Needed, 200 a year: the corner of a small camera yoke, joining a turning hub to an upright side arm. From the pan axis and the hub's underside, the hub is 4.4 mm high, 7.6 mm wide on top and ends at 8.3 mm; from there a wedge, 4.8 mm wide, narrowing 12° a side and bevelled 0.8 mm along its lower edges, runs to 10.5 mm, and a 4.8 mm screw head sits on the hub at the axis. The arm's flat face stands at 12.7 mm, with a tapered key of 4.6 x 5 x 1 mm centred 2.5 mm up and 2 mm screws at 2.5 mm up and 1.8 mm down. Below, the pan servo's case lies 4.7 mm down, and its small tower, whose top is 0.5 mm down, reaches 9.0 mm from the axis as the yoke turns. The joint carries 0.18 N m about either axis, or 6 N sideways 33 mm up, without play.

Play at this corner would be magnified at the camera, so both joints are tapered. The mortise matches the hub's wedge and stops 0.2 mm short at shoulder and floor, so that the flanks bear. A 1.8 mm cap lies on the hub's top and adds area for epoxy; it starts 2.7 mm from the axis, 0.3 mm clear of the screw head.

The block is 7.6 mm wide, which leaves at least 1.4 mm beside the wedge. Printing PLA on the arm's face runs the layers round the mortise. The key's socket then lies on the bed and comes out small, so it is drawn 0.1 mm wider than the key.

The foot reaches 4.3 mm down, 0.4 mm above the servo's case, and gives the arm a seat 10.5 mm tall. Its pad stops 9.7 mm from the axis, 0.7 mm outside the tower. That leaves 3 mm of thread for the lower screw, which must be tightened lightly.

The part in CadQuery (millimetres):

```python
"""Angle piece. Its cap lies on the hub's top, and the upper screw draws its mortise onto the tenon's flanks."""

import math
import cadquery as cq

BOND = 0.1  # line of epoxy
LEAD_IN = 0.3
SPLINE_H = 3
HORN_WEB = 0.9
HORN_GAP = 0.5  # over the servo's tower
HORN_H = SPLINE_H - HORN_GAP + HORN_WEB
PILOT = 1.6
TAPPER_CLEAR = 2.3
HUB_ROOF = 1  # over the horn
HUB_H = HORN_H + HUB_ROOF
HUB_END = 8.3
ANGLE_W, ANGLE_TOP, ANGLE_BEVEL = 7.6, 6.2, 1.3  # the hub's top is as wide
HUB_SCREW_Z, FOOT_SCREW_Z, FOOT_Z = 2.5, -1.8, -4.3  # the foot passes over the pan servo's case
TENON_W, TENON_END, TENON_TAPER, TENON_BEVEL = 4.8, 10.5, 12, 0.8  # a wedge without play: it carries both servos' torque from the angle piece to the hub
DRAW = 0.2  # left at the end of each taper, so that its flanks bear
FLANGE_T, CAP_START, TOE_R, STEP_R = 2.5, 2.7, 1.6, 1.2
FOOT_PAD_W, FOOT_GRIP = 6.6, 3  # thread length for the lower screw: pad and tip swing past the pan servo's pin tower
ARM_X = 12.7
KEY_W, KEY_L, KEY_H, KEY_R, KEY_TAPER = 4.6, 5, 1, 0.6, 12  # tapered all round: it centres and clocks the arm on the angle piece
KEY_EASE = 0.1  # the key's socket prints at least this much narrower than drawn, and the arm must still come down on its face


def tenon(end, bottom):
    """The hub's wedge, and the room for it; its lower edges are bevelled, to leave a gusset in the mortise."""
    tip = TENON_W / 2 - (end - HUB_END) * math.tan(math.radians(TENON_TAPER))
    return (
        cq.Workplane("XY", origin=(0, 0, bottom))
        .polyline([(HUB_END, -TENON_W / 2), (end, -tip), (end, tip), (HUB_END, TENON_W / 2)])
        .close()
        .extrude(HUB_H - bottom)
        .faces("<Z")
        .edges("not |Y")
        .chamfer(TENON_BEVEL)
    )


flange, pad, shoulder = ARM_X - FLANGE_T, ARM_X - FOOT_GRIP, HUB_END + DRAW

# steps for the hub and for the servo's towers
angle = (
    cq.Workplane("XZ")
    .moveTo(flange, FOOT_Z)
    .lineTo(ARM_X, FOOT_Z)
    .lineTo(ARM_X, ANGLE_TOP)
    .lineTo(CAP_START, ANGLE_TOP)
    .lineTo(CAP_START, HUB_H)
    .lineTo(shoulder, HUB_H)
    .lineTo(shoulder, -BOND)
    .lineTo(flange - STEP_R, -BOND)
    .tangentArcPoint((flange, -BOND - STEP_R), relative=False)
    .close()
    .extrude(ANGLE_W / 2, both=True)
    .edges("|Y")
    .edges("<X")
    .chamfer(LEAD_IN)
)

# lengthens the lower screw's thread, and ties the mortise's walls together
foot_pad = (
    cq.Workplane("XY", origin=(0, 0, FOOT_Z))
    .polyline([(pad, -FOOT_PAD_W / 2), (flange, -ANGLE_W / 2), (flange, ANGLE_W / 2), (pad, FOOT_PAD_W / 2)])
    .close()
    .extrude(-BOND - FOOT_Z)
)

end = (
    cq.Workplane("XY", origin=(0, 0, FOOT_Z))
    .box(ARM_X, ANGLE_W, ANGLE_TOP - FOOT_Z, centered=(False, True, False))
    .edges("|X and >Z")
    .chamfer(ANGLE_BEVEL)
    .edges("|X and <Z")
    .fillet(TOE_R)
)
angle = angle.union(foot_pad).intersect(end).faces(">X").edges().chamfer(LEAD_IN)

# the mortise's floor ends square at the pad
floor = cq.Workplane("XY", origin=(shoulder, 0, 0)).box(
    pad - shoulder, TENON_W - TENON_BEVEL, HUB_H, centered=(False, True, True)
)
angle = angle.cut(tenon(TENON_END + DRAW, -BOND)).cut(floor)

key = cq.Sketch().rect(KEY_W + KEY_EASE, KEY_L + KEY_EASE).vertices().fillet(KEY_R)
socket = (
    cq.Workplane("YZ", origin=(ARM_X, 0, HUB_SCREW_Z))
    .placeSketch(key)
    .extrude(-KEY_H - DRAW, taper=KEY_TAPER)
)
angle = angle.cut(socket)
rim = angle.faces(">X").val().innerWires()[0].Edges()
angle = angle.newObject(rim).chamfer(LEAD_IN)

result = (
    angle.copyWorkplane(cq.Workplane("YZ", origin=(ARM_X, 0, 0)))
    .pushPoints([(0, HUB_SCREW_Z)])
    .hole(TAPPER_CLEAR, ARM_X - TENON_END)
    .pushPoints([(0, FOOT_SCREW_Z)])
    .cskHole(PILOT, PILOT + 2 * LEAD_IN, 90, FOOT_GRIP)
)
```
